Background: a springy insulating hood sits over a live cutout. This pin goes through both its walls, behind the insulator, and keeps it there. A worker pushes and pulls it by an eye, using a stick. Distances run from the near wall's outer face, along the pin.

1. Both walls are 3 mm thick with 29 mm holes. The near wall's inner face lies about 6 mm in.
2. The far wall's outer face lies at 64 mm on an empty hood, 137 mm on a 105 mm insulator and 157 mm on a 120 mm one. The walls tilt as they spread.
3. The eye bolt is M8 × 1.25 with a 15 mm shank, through a 1.5 mm washer that stops the pin at 0.
4. The lock must feel the same on every insulator and release at a straight pull of 10 to 40 N.
5. Side load is 200 N anywhere on a 141 mm span.
6. It must insulate, show no metal inside the hood and reach no further than 250 mm.
7. 2,000 a year.

Because the far wall moves by over 90 mm, the main lock belongs at the near one. Two barbs, 31.5 mm across, snap behind its 29 mm hole. Each sits on a finger 12 mm wide and 2.9 mm thick at its middle, which bends at about 9 N. Over 30° backs that gives 2 × 9 × tan(38.5° to 51.8°) = 14 to 23 N to release.

The 24 mm shank leaves 5 mm of play for tilted walls. Two 28 mm cones, with backs starting at 145 and 170 mm, lie beyond the far wall on 105 and 120 mm insulators as a second catch, by gravity. The 11 mm tip finds the far hole.

Acetal insulates, springs and slides. So thick a moulding would sink, so the pin is turned from rod, and milling from both sides frees the fingers. The core left between them sees up to about 10 MPa at 200 N. The eye's thread is blind, with 2.7 mm of acetal beside it.

The model, in build123d:

```python
"""Locking pin."""

from math import radians, tan
from build123d import *

PIN_HOLE = 29  # passes the cones and catches the barbs
CONE_D, SHANK_D, NECK_D, TIP_D, EDGE_BREAK, PIN_BLEND = 28, 24, 20, 11, 1, 3
BACK_ANGLE, LEAD_ANGLE, LAND = 30, 15, 3
NECKS, PIN_L = (145, 170), 215  # a cone lies beyond the far wall on sheds up to 105 and 120 across
COLLAR_L, BAY_Z, GROOVE_Z = 6, 8, 9.5  # a vee leads the near wall over the slit, both ways
BARB_D, BARB_BLEND, BARB_FLATS = PIN_HOLE + 2.5, 0.5, 24.4  # two barbs snap behind the near wall, however far it is spread
FINGER_W, FINGER_ROOT, CORE_W, SLIT, BAY_R = 12, 47, 13.4, 2.4, 5  # their springs, which let go at a pull of about 20 N
SLIT_X, SLIT_Z, SLIT_END = (CORE_W + SLIT) / 2, BAY_Z + SLIT / 2, FINGER_ROOT - SLIT / 2
EYE_THREAD = 8
TAP_DEPTH, TAP_DRILL, DRILL_DEPTH, DRILL_POINT, SINK_D = 16, 6.8, 20, 2, 10  # tapped acetal closes on the eye's thread and keeps it tight
UP = (Align.CENTER, Align.CENTER, Align.MIN)


def crest(root_d, z, crest_d):
    """The back and the land of a barb or cone."""
    top = z + (crest_d - root_d) / 2 / tan(radians(BACK_ANGLE))
    return [(root_d / 2, z), (crest_d / 2, top), (crest_d / 2, top + LAND)]


def pin_outline():
    """Radius over length: the collar that lies in the near hole, the barbs, the shank and two cones."""
    collar, tip = CONE_D / 2, TIP_D / 2
    barb = [(collar, COLLAR_L), *crest(SHANK_D, GROOVE_Z, BARB_D)]
    lead = (SHANK_D / 2, barb[-1][1] + (BARB_D - SHANK_D) / 2 / tan(radians(LEAD_ANGLE)))
    nose = [lead, *crest(SHANK_D, NECKS[0], CONE_D), *crest(NECK_D, NECKS[1], CONE_D), (tip, PIN_L - EDGE_BREAK)]
    with BuildLine() as outline:
        Line((collar - EDGE_BREAK, 0), (collar, EDGE_BREAK))
        FilletPolyline((collar, EDGE_BREAK), *barb, *nose, (tip - EDGE_BREAK, PIN_L), radius=[BARB_BLEND] * len(barb) + [PIN_BLEND] * len(nose))
    return outline.wire()


def finger_cuts():
    """Flats and bays leave two barbs of the turned ridge; a slit frees each on its finger."""
    with BuildPart() as cuts:
        with Locations((0, BARB_FLATS / 2, BAY_Z)):
            Box(BARB_D, BARB_D, FINGER_ROOT - BAY_Z, align=Align.MIN)
        with BuildSketch(Plane.XZ.offset(-FINGER_W / 2)):
            with Locations((CORE_W / 2, BAY_Z)):
                RectangleRounded(BARB_D, FINGER_ROOT + BAY_R - BAY_Z, BAY_R, align=Align.MIN)
        extrude(amount=-BARB_D)
        with BuildSketch(Plane.XZ):
            with BuildLine(mode=Mode.PRIVATE) as slit:
                FilletPolyline((BARB_D, SLIT_Z), (SLIT_X, SLIT_Z), (SLIT_X, SLIT_END), radius=BAY_R - SLIT / 2)
            SlotArc(slit.wire(), SLIT)
        extrude(amount=-BARB_D)
        mirror(about=Plane.XZ)
        mirror(about=Plane.YZ)
    return cuts.part


outline = pin_outline()
with BuildPart() as pin:
    with BuildSketch(Plane.XZ):
        with BuildLine():
            add(outline)
            Polyline(outline @ 0, (0, 0), (0, PIN_L), outline @ 1)
        make_face()
    revolve(axis=Axis.Z)
    add(finger_cuts(), mode=Mode.SUBTRACT)
    with Locations(Rot(180, 0, 0)):
        CounterSinkHole(EYE_THREAD / 2, SINK_D / 2, TAP_DEPTH, 90)
        Hole(TAP_DRILL / 2, DRILL_DEPTH)
    with Locations((0, 0, DRILL_DEPTH)):
        Cone(TAP_DRILL / 2, 0, DRILL_POINT, align=UP, mode=Mode.SUBTRACT)

result = pin.part
```
